This is the hinge-side end wall of an IP55 box 400 high and 200 deep, and all the cables leave through it. Measure y back from the door's face and z from the underside.

It is welded to a 1.5 mm folded shell whose front rim lies at y 22, runs 22 inward and ends in a forward lip at y 5.7; the gasket must find the same seat here. Two hinge lugs are welded to the rim at z 46 and 346. The door weighs about 60 N, 290 from the hinge line.

An aluminium cable plate 110 x 362 is bolted outside, centred at y 143, z 216, on M6 press studs at y 97.5 and 188.5, z 44.5, 158.8, 273.2 and 387.5. Behind it sit gland nuts 46 across at y 132, z 80, 160, 240 and 320, and one 36 across at y 157, z 357. We build 2,000 a year.

The shell's rim has to carry on round the corner, so I fold this wall the same way: 22 mm inward at y 22, then forward to a lip ending at y 5.72. Two bends do it. The material is 1.52 mm DC01, laser-cut, folded, and powder coated after welding. The rim is mitred at both ends, and the lip stops square at z 22 and 378, against the shell's lip.

The rim also gives the hinge lugs a folded corner to sit in. The upper one is pulled with 60 x 290/300 = 58 N, which is little for such a corner.

One window of 72 x 324 mm serves all five cables. It clears the largest gland nuts by 2 mm at the front and leaves a 19 mm land under the cable plate for its gasket. Separate holes would put a ring of steel round each single core, which heats up; one window surrounds them all, and their fields largely cancel. Eight 6 mm holes take the studs.

CAD program (CadQuery, mm):

```python
"""Right wall."""

import cadquery as cq

T = 1.52
BEND = 2 * T
H = 400
D = 200
RIM_Y = 22
RIM = 22
SEAL_T = 6
SQUEEZE = 0.3
LIP_Y = T + SEAL_T * (1 - SQUEEZE)
MITRE = [(BEND, BEND), (RIM - BEND, RIM - BEND), (RIM - BEND, RIM)]
GLAND_Y = 143
GLAND_Z = 216
GLAND_W = 110
GLAND_H = 362
GLAND_RIM = 19
GLAND_STUDS = [(s * (GLAND_W - GLAND_RIM) / 2, (i - 1.5) * (GLAND_H - GLAND_RIM) / 3) for s in (-1, 1) for i in range(4)]


def end_wall(inward):
    outline = [
        (0, D - T / 2),
        (0, RIM_Y),
        (RIM - T, RIM_Y),
        (RIM - T, LIP_Y),
        (RIM, LIP_Y),
        (RIM, RIM_Y + T),
        (T, RIM_Y + T),
        (T, D - T / 2),
    ]

    def corner(x, y):
        return cq.selectors.NearestToPointSelector((inward * x, y, H / 2))

    wall = (
        cq.Workplane("XY", origin=(0, 0, T / 2))
        .polyline([(inward * x, y) for x, y in outline])
        .close()
        .extrude(H - T)
        .edges(corner(T, RIM_Y + T) + corner(RIM - T, RIM_Y))
        .fillet(T)
        .edges(corner(0, RIM_Y) + corner(RIM, RIM_Y + T))
        .fillet(BEND)
    )
    notch = (
        cq.Workplane("XZ")
        .polyline([(inward * a, b) for a, b in [(0, 0), (0, BEND), *MITRE, (RIM, RIM), (RIM, 0)]])
        .close()
        .extrude(-(RIM_Y + BEND))
    )
    return wall.cut(notch).cut(notch.mirror("XY", (0, 0, H / 2)))


gland = cq.Workplane("YZ", origin=(0, GLAND_Y, GLAND_Z))
window = (
    gland.rect(GLAND_W - 2 * GLAND_RIM, GLAND_H - 2 * GLAND_RIM)
    .extrude(-T)
    .edges("|X")
    .fillet(5)
)
studs = gland.pushPoints(GLAND_STUDS).circle(6 / 2).extrude(-T)

result = end_wall(-1).cut(window).cut(studs)
```
